- Closes the top of a table leg and gives the table's side rail its seat and fixing.
- Datum: the leg's centre line. The leg is a steel box tube, 50 x 120 mm outside, 2.5 mm wall, corner radius 5 mm, cut square.
- The rail's flat floor, 5 mm thick, lies on top. Two M8 x 16 bolts come down through it, 30 mm either side of the centre along the 120 mm direction, each with a 1.4 mm serrated contact washer. Bolts and washers also carry the protective earth from the rail to the stand.
- Nothing can be reached from inside the leg.
- Loads: 1 kN down, through the rail's upright web, whose middle stands 40 mm to one side of the centre line, across the 50 mm width; and 800 N along the table if the machine's beam runs into its end buffers.
- Up to 12 mm of height is free between tube and rail.
- Indoor use; painted together with the leg.
- 480 a year.

The bolts come from above into a closed tube, so the threads have to be in the plate itself. The bolt reaches 16 - 5 - 1.4 = 9.6 mm below the rail. An 8 mm plate is therefore threaded right through and gives M8 one full diameter of engagement.

Mild steel S235 welds to the leg. The plate is laser cut to the tube's own outline, 50 x 120 mm with 5 mm corners, so the weld runs round one flush edge that can be ground smooth for paint. The two holes are drilled and tapped in a jig before welding, and plugged while the leg is painted: the earth needs bare threads. They stand on the centre line, 18.5 mm clear of the tube's side walls and so away from the weld's heat.

The 1 kN comes down 40 - 25 = 15 mm outside the tube, and bears on the plate's edge, right above the tube's wall. The bolts, 25 mm in from that edge, keep the rail from tipping with 1000 x 15 / 25 = 600 N, or 300 N each, which is little for M8. Friction under two M8 bolts holds the 800 N easily.

The part in CadQuery (millimetres):

```python
"""Leg plate."""

import cadquery as cq

TUBE_W = 50
TUBE_H = 120
TUBE_R = 5
LEG_PLATE_T = 8
LEG_BOLT_PITCH = 60
LEG_TAP_D = 8

plate = (
    cq.Workplane("XY")
    .box(TUBE_W, TUBE_H, LEG_PLATE_T, centered=(True, True, False))
    .edges("|Z")
    .fillet(TUBE_R)
    .faces(">Z")
    .workplane(origin=(0, 0, LEG_PLATE_T))
    .pushPoints([(0, -LEG_BOLT_PITCH / 2), (0, LEG_BOLT_PITCH / 2)])
    .hole(LEG_TAP_D)
)

result = plate
```
